- Closes the top and bottom of a spray housing. On units that stand beside the lane, the lower one is also the foot.
- The housing is a U of 2 mm stainless sheet: 450 mm wide and 170 mm deep outside, 1,070 mm high, open toward the cars, with 4 mm inside radius at its bends.
- Datum: the spray pipe's axis across the width, and the housing's back. The sides' outer faces are at -110 and +340 mm.
- Two M12 floor anchors at -70 and +280 mm, both 85 mm from the back.
- A unit weighs about 32 kg. A person may lean on it with 300 N at a height of 1 m, toward the lane or away from it.
- Water, shampoo and wax all day.
- 720 a year, top and bottom alike.

Leaning decides the thickness. 300 N at 1 m tips the unit over an edge 85 mm from the anchors, which then pull with (300 / 0.085 - 314) / 2 = 1.6 kN each.

The farther anchor sits 58 mm from the housing's side. With about 100 mm of plate working, the stress is 1,600 × 58 / (100 × 6² / 6) = 155 MPa in a 6 mm plate. In 4 mm it would be 348, above the yield of 304.

Stainless 304 matches the housing and welds to it directly. The plate is laser-cut flat, with both 13.5 mm anchor holes, and coated with the housing after welding.

At 446 × 168 mm it fits inside the U and ends flush with the open front. Its corners are rounded by 5 mm, to clear the 4 mm radius in the bends. The upper plate keeps the holes, so there is only one piece to stock.

The part in OpenSCAD (millimetres):

```openscad
// Spray end.

$fn = 96;

clear_12 = 13.5;  // ISO 273, medium
spray_d = 170;
spray_span = [-110, 340];
spray_t = 2;
spray_end_t = 6;
spray_anchors = [[-70, 85], [280, 85]];

eps = 0.01;

// A flat plate on z = 0, its corners rounded by r.
module flat(w, h, t, r, centre) {
    translate(centre)
        linear_extrude(t)
            offset(r)
                square([w - 2 * r, h - 2 * r], center = true);
}

left = spray_span[0];
right = spray_span[1];

difference() {
    flat(right - left - 2 * spray_t, spray_d - spray_t, spray_end_t, 2 * spray_t + 1,
         [(left + right) / 2, (spray_d + spray_t) / 2, 0]);

    for (p = spray_anchors)
        translate([p[0], p[1], -eps])
            cylinder(d = clear_12, h = spray_end_t + 2 * eps);
}
```
